Four identical side members are needed for a walking robot's frame, two low and two high. Each carries three upright hip bearings.

Measure from the strut's middle. The bearing bushes are 7.04 mm across, knurled, at x = -82, 0 and 82; 5 mm of their 7.5 mm seat belongs in the strut and the rest places a plate bonded to its face. Posts with 4.94 mm spigots, 2.4 mm long, enter from above at x = -41 and 41, and on the high struts from below too.

A leg puts up to 6.1 N upright and 43 N sideways on a bush. On the high struts, a 3 mm steel peg ends level with the top face, give or take 0.5 mm, and circles each end bearing at 15 mm radius. It comes in over the inner edge as far as x = 67.3, 3.1 mm from the centreline, at either end. End play lets it sink 0.4 mm; it must never touch.

I make all four from ABS flat bar, 12 mm wide, sawn to 178 mm. That leaves 3.5 mm beyond each end bush. The bar starts thicker and is milled to 5 mm, since the bush's seat and the peg's clearance both count from that face.

The holes are 7 mm for the pressed bushes and 5 mm for the bonded spigots, with 0.3 mm lead-ins. Two spigots of 2.4 mm meet in one 5 mm hole with 0.2 mm to spare.

For the peg, each end gets a pocket 6 mm wide and 2 mm deep, open at the inner edge. With the peg set 0.5 mm low and sunk by 0.4 mm, 1.1 mm remains under it, and 0.7 mm beside it at the end of its sweep. The low struts don't need the pockets, but one pattern means one jig.

The highest stress is at a post's hole, because the end bush overhangs it by 41 mm: 43 x 41 = 1,760 N mm on 111 mm³, or 16 MPa. The 6.1 N upright adds about 9 MPa there, and ABS bears both.

CAD program (CadQuery, mm):

```python
"""Long strut."""

import cadquery as cq

HIP_X = 82
SIDES = (-1, 1)
LEAD_IN = 0.3
BAR_W = 12
BAR_T = 5
STRUT_L = 178
POST_X = 41
SPIGOT_D = 5
STOP_R = 15
RELIEF_AT, RELIEF_W, RELIEF_DEPTH = (HIP_X - STOP_R + 1, 3.5), 6, 2  # pockets in a long strut, under the sweep of a corner leg's peg
SWING_BUSH_D = 7

strut = (
    cq.Workplane("XY")
    .box(STRUT_L, BAR_W, BAR_T, centered=(True, True, False))
    .faces(">Z")
    .workplane()
    .pushPoints([(-HIP_X, 0), (0, 0), (HIP_X, 0)])
    .hole(SWING_BUSH_D)
    .pushPoints([(end * POST_X, 0) for end in SIDES])
    .hole(SPIGOT_D)
    .edges("%CIRCLE")
    .chamfer(LEAD_IN)
)

reliefs = (  # open towards the body's middle
    cq.Workplane("XY", origin=(0, 0, BAR_T))
    .pushPoints([(end * RELIEF_AT[0], BAR_W / 2) for end in SIDES])
    .slot2D(2 * (BAR_W / 2 - RELIEF_AT[1]) + RELIEF_W, RELIEF_W, 90)
    .extrude(-RELIEF_DEPTH)
)

result = strut.cut(reliefs)
```
